Inside a vacuum gauge, a pressure cell and its converter board need an earthed screen that evens out their temperature. The same part carries the main board and the outer sleeve. Datum: the steel base's top face, z = 0.

- **Base:** a boss 39.9 mm across and 1 mm high; three M2.5 screws on a 45.5 mm circle at 30°, 150° and 270°, reaching z = 5 mm.
- **Inside:** cell and board, 38 mm across, up to z = 21.5 mm, plus low components. A lead is plugged in from above near the axis; its plug is under 10 mm wide.
- **Main board:** three standoffs with M3 × 6 studs, seated at z = 29.5 mm, at (±16.65, 6.3) and (0, −17.8).
- **Sleeve:** bore 51.4 mm up to z = 10 mm, 51.0 mm above; two radial M2.5 screws at z = 4.5 mm, at 135° and 315°, reaching in to radius 21.5 mm. Above z = 15 mm, stay within radius 23 mm.

The sleeve can be pushed with 150 N at z = 61.5 mm. Annual quantity is 4,000.

Aluminium 6061-T6 screens, spreads heat, takes threads and stays light. The can is turned from bar, then drilled and tapped.

Its 40 mm bore fits the boss with 0.1 mm of play and clears the cell by 1 mm. The wall is 2 mm, too thin for M2.5 threads, so the foot is widened to 51.3 mm over a height of 9 mm. That gives 5.65 mm of wall for both sets of screws and guides the sleeve with 0.1 mm of play. A 45° cone above the foot leads the sleeve on.

The push makes 150 × 61.5 = 9.2 N m at the base. If a single screw held it, across 48 mm to the far edge of the foot, it would carry about 190 N, well within an M2.5 screw's strength.

The lid is 5 mm thick, so each M3 stud has 5 mm of thread. It leaves 3 mm over the board, and 2 mm under the ends of the studs. A 14 mm hole in its middle passes the plug.

CAD program (build123d, mm):

```python
"""Shield can."""

from math import hypot
from build123d import *

UP = (Align.CENTER, Align.CENTER, Align.MIN)
EDGE = 0.3  # broken edges of turned pieces
FLANGE_H = 6.5
TUBE_L = 34.5
BASE_H = 3
BOSS_D = 39.9
STUB_L = 3.5
BODY_Z = 44
BODY_H = 69
SEAT_D = 51.4
SLEEVE_SCREWS = (135, 315)
SCREW_D = 2.5
CAP_T = 2
DSUB_Y = 6.3
DSUB_SPAN = 33.3
DSUB_RISE = 7.4
POSTS = [(side * DSUB_SPAN / 2, DSUB_Y) for side in (-1, 1)]
CAN_D, CAN_BORE, CAN_LID, CAN_LEAD_HOLE = 44, BOSS_D + 0.1, 5, 14
FOOT_D, FOOT_H = SEAT_D - 0.1, 9
FOOT_CONE = (FOOT_D - CAN_D) / 2  # leads the sleeve on
CAN_SCREWS, CAN_SCREW_CIRCLE, CAN_TAP = (30, 150, 270), 45.5, 6.5
BOARD_T = 1.6
STANDOFFS = [*POSTS, (0, -hypot(*POSTS[0]))]
STANDOFF_H = 25
STUB_Z = FLANGE_H + TUBE_L
BASE_Z = STUB_Z + STUB_L
CAP_Z = BODY_Z + BODY_H - CAP_T
MAIN_TOP = CAP_Z - DSUB_RISE
MAIN_Z = MAIN_TOP - BOARD_T
CAN_Z, CAN_TOP = BASE_Z + BASE_H, MAIN_Z - STANDOFF_H
CAN_H = CAN_TOP - CAN_Z


def radial(angles, d, z):
    """Places on a diameter, their z pointing outward."""
    return [Rot(0, 0, a) * Pos(d / 2, 0, z) * Rot(0, 90, 0) for a in angles]


def can_screws(z):
    """The places of the can's screws, their z pointing down."""
    return [Rot(0, 0, a) * Pos(CAN_SCREW_CIRCLE / 2, 0, z) * Rot(180, 0, 0) for a in CAN_SCREWS]


with BuildPart() as can:
    Cylinder(CAN_D / 2, CAN_H, align=UP)
    Cylinder(FOOT_D / 2, FOOT_H, align=UP)
    with Locations((0, 0, FOOT_H)):
        Cone(FOOT_D / 2, CAN_D / 2, FOOT_CONE, align=UP)
    with Locations(Rot(180, 0, 0)):
        CounterBoreHole(CAN_LEAD_HOLE / 2, CAN_BORE / 2, CAN_H - CAN_LID)
    rims = can.edges().group_by(Axis.Z)
    chamfer(rims[-1] + rims[0].sort_by(SortBy.RADIUS)[:1], EDGE)
    with Locations(*STANDOFFS):
        Hole(3 / 2)
    with Locations(*can_screws(0), *radial(SLEEVE_SCREWS, FOOT_D, FOOT_H / 2)):
        Hole(SCREW_D / 2, CAN_TAP)

result = can.part
```
